An overhead hoist lifts a full wafer box, 80 N, by a flange on its top wall. Sizes in mm: heights from the load port's pin plane, the rest from the wafers' axis.
- Flange: 142 square, top at 338. A cone of about 90°, 38 wide at the top, centres the gripper.
- 90° edge notches, 6 deep: front at 50 left, 0 and 30 right; rear at 0 and 50 right; left at 0 and 30 forward; right at 0.
- Gripper fingers need 10 of height and 15 of depth under every edge.
- The wall lies at 306, rising 1.5° forward. Two rails run from 17 behind to 55 ahead, open behind, stopped in front. Their lips are 196 apart, undersides at 315; their side walls are 204 apart.
- A wall catch, 20 wide and 2.6 high, faces forward 70 behind.
- Replaceable; must not charge up. -40 to 60 °C, washed.
- 100,000 a year.

Lifting pulls straight up, while the rails run level. The flange therefore slides in from behind on two wings, and its snap only has to stop it sliding back. It is injection moulded in static-dissipative PC, so that the gripper does not charge it.

The plate is a pan: a rim 8 mm deep round a 3 mm floor, which avoids a thick slab. A hollow neck 97 mm wide carries it and leaves 22 mm free under the side edges and 16 mm in front.

Each wing reaches about 4 mm under its rail's lip and takes 40 N there, 51 mm from the neck. Its four webs and two end walls, at least 6.9 mm deep, give about 110 mm³ even without the skin over them: 40 × 51 / 110 = 19 MPa, which PC carries.

A spring tongue ends in a barb that drops in front of the catch; lifting it frees the flange for replacement.

The model, in build123d:

```python
"""Hoist flange. Origin in the middle of the top face, y forward, z away from the box.

AXIS_Z, DATUM_Y, TOP_Y, RAIL_Y, RAIL_Z, CATCH_Z and FLANGE_Y are places in the box's own axes: y down, z forward.
"""

import math
from build123d import *

DRAFT = 0.6
SLOPE = math.tan(math.radians(DRAFT))
PLAY = 0.25
AXIS_Z = 168  # the wafers' axis
DATUM_Y = 166.5  # plane of the feet of the load port's pins
TOP_Y = -135
TOP_DRAFT = 1.5
RAIL_X = 102
RAIL_Y = -148
RAIL_Z = (151, 223)
CATCH_Z, CATCH_H, CATCH_W, TONGUE_BARB = 98, 2.6, 20, 2
FLANGE, FLANGE_T, FLANGE_CORNER, FLANGE_Y = 142, 8, 13, DATUM_Y - 338
NOTCHES, NOTCH = [(0, 71), (-50, 71), (30, 71), (0, -71), (50, -71), (-71, 0), (-71, 30), (71, 0)], 6
NECK_X, NECK_END, SOCKET_D, RAMP_Y = 49, -48, 44, -35
WEB_Y = (0, 13, 26, 39)  # webs from wing to wing
RIB = 1.6


def top_wall(z):
    return TOP_Y - z * math.tan(math.radians(TOP_DRAFT))


def drafted(axis, *rows):
    """A drafted block through rectangles: (place along the axis, from and to along each of the other two axes)."""
    def corner(at, u, v):
        return {"x": (at, u, v), "y": (u, at, v), "z": (u, v, at)}[axis]

    rims = [Wire.make_polygon([corner(at, u0, v0), corner(at, u1, v0), corner(at, u1, v1), corner(at, u0, v1)]) for at, u0, u1, v0, v1 in rows]
    return Solid.make_loft(rims, ruled=True)


def wedge(axis, *rows, mode=Mode.ADD):
    add(drafted(axis, *rows), mode=mode)


def rib(x0, x1, y0, y1, root, tip, mode=Mode.ADD):
    """A rib along z; its sizes hold at the tip."""
    lean = abs(tip - root) * SLOPE
    (x0, x1), (y0, y1) = sorted((x0, x1)), sorted((y0, y1))
    wedge("z", (root, x0 - lean, x1 + lean, y0 - lean, y1 + lean), (tip, x0, x1, y0, y1), mode=mode)


def turned(*points, arc=360):
    """A round feature about z from its section (r, z); an arc starts at +x."""
    with BuildPart() as body:
        with BuildSketch(Plane.XZ):
            Polygon(*points, align=None)
        revolve(axis=Axis.Z, revolution_arc=arc)
    return body.part


TONGUE_Z = FLANGE_Y - top_wall(CATCH_Z) + CATCH_H + 0.3  # the flange's tongue and webs pass over the catch

low, high = (z - AXIS_Z for z in RAIL_Z)
high -= PLAY
wing, wall = FLANGE_Y - RAIL_Y - 0.15, FLANGE_Y - top_wall(AXIS_Z) + 0.1
tip, barb = CATCH_Z - AXIS_Z + PLAY, TONGUE_Z - TONGUE_BARB
with BuildPart() as flange:
    for rim, z, depth, mode in ((0, -FLANGE_T, FLANGE_T, Mode.ADD), (2.5, 0, 3 - FLANGE_T, Mode.SUBTRACT)):  # plate, then the pan in it
        with BuildSketch(Plane.XY.offset(z)) as outline:
            Rectangle(FLANGE - 2 * rim, FLANGE - 2 * rim)
            chamfer(outline.vertices(), FLANGE_CORNER - 0.6 * rim)
            with Locations(NOTCHES):
                RegularPolygon(NOTCH + 1.4 * rim, 4, mode=Mode.SUBTRACT)
        extrude(amount=depth, taper=1, mode=mode)
    fillet(flange.edges().group_by(Axis.Z)[1], 1)
    for side in (1, -1):
        wedge("x", (side * 69, RAMP_Y - 7, RAMP_Y + 7, -6, -2), (side * 52, RAMP_Y - 4, RAMP_Y + 4, -6, -4.6))
        wedge("x", (side * NECK_X, -FLANGE, FLANGE, -9, -FLANGE_T), (side * FLANGE / 2, -FLANGE, FLANGE, -9, 0.25 - FLANGE_T), mode=Mode.SUBTRACT)
        # Neck, and a ribbed wing that slides under the rail's lip
        rib(side * (NECK_X - 2.8), side * (NECK_X - 0.3), NECK_END, high - 0.3, -7, wall - 2)
        rib(side * 29, side * 30.6, NECK_END + 1, high - 1, -7, wing)
        for x, rise in ((NECK_X - 1, 0.6), (RAIL_X, 0)):
            with BuildSketch(Plane.YZ.offset(side * x)):
                Polygon((low + 0.2, wall - 2), (high - 0.2, wall - 2), (high, wing + rise), (low, wing + rise + (high - low) * SLOPE), align=None)
        loft(ruled=True)
        rib(side * (RAIL_X - 0.15), side * (RAIL_X + 3), low - 1, high + 1, wall - 3, wing + 1, mode=Mode.SUBTRACT)
        rib(side * (NECK_X + 0.2), side * (RAIL_X - 3), low + 3, high - 3, wall - 3, wing - 2.6, mode=Mode.SUBTRACT)
        for y in WEB_Y:
            rib(side * (NECK_X - 1), side * (RAIL_X - 2), y - 1, y + 1, wing - 1, wall - 2)
    rib(1 - NECK_X, NECK_X - 1, NECK_END + 0.1, NECK_END + 2.6, -7, TONGUE_Z)
    for y in (low + 1.5, *WEB_Y):
        rib(1 - NECK_X, NECK_X - 1, y - 0.8, y + 0.8, -7, TONGUE_Z)
    cells = flange.faces().filter_by(Plane.XY).filter_by_position(Axis.Z, -FLANGE_T - 0.1, 0.1 - FLANGE_T).sort_by(SortBy.AREA)[:-1]
    fillet(cells.edges(), RIB / 2)
    split(bisect_by=Plane((0, 0, wall), z_dir=Vector(0, 0, 1).rotate(Axis.X, TOP_DRAFT)))
    # Cone in which the hoist centres
    add(turned((0, -20), (7.5, -20), (8, -13.5), (9.5, -13), (15.5, -7.5), (SOCKET_D / 2, -6), (SOCKET_D / 2 - 1, 0), (0, 0)))
    add(turned((0, -17.5), (5, -17.5), (5.2, -11), (8, -10.5), (SOCKET_D / 2 - 3, 0), (0, 0)), mode=Mode.SUBTRACT)
    # Spring tongue; its barb drops in front of the catch on the wall
    with BuildSketch(Plane.YZ):
        Polygon((tip, barb), (tip + 1.5, barb), (tip + 5.5, TONGUE_Z), (NECK_END + 1, TONGUE_Z), (NECK_END + 1, TONGUE_Z + 2.2), (tip, TONGUE_Z + 1.8), align=None)
    extrude(amount=CATCH_W / 2, both=True)

result = flange.part
```
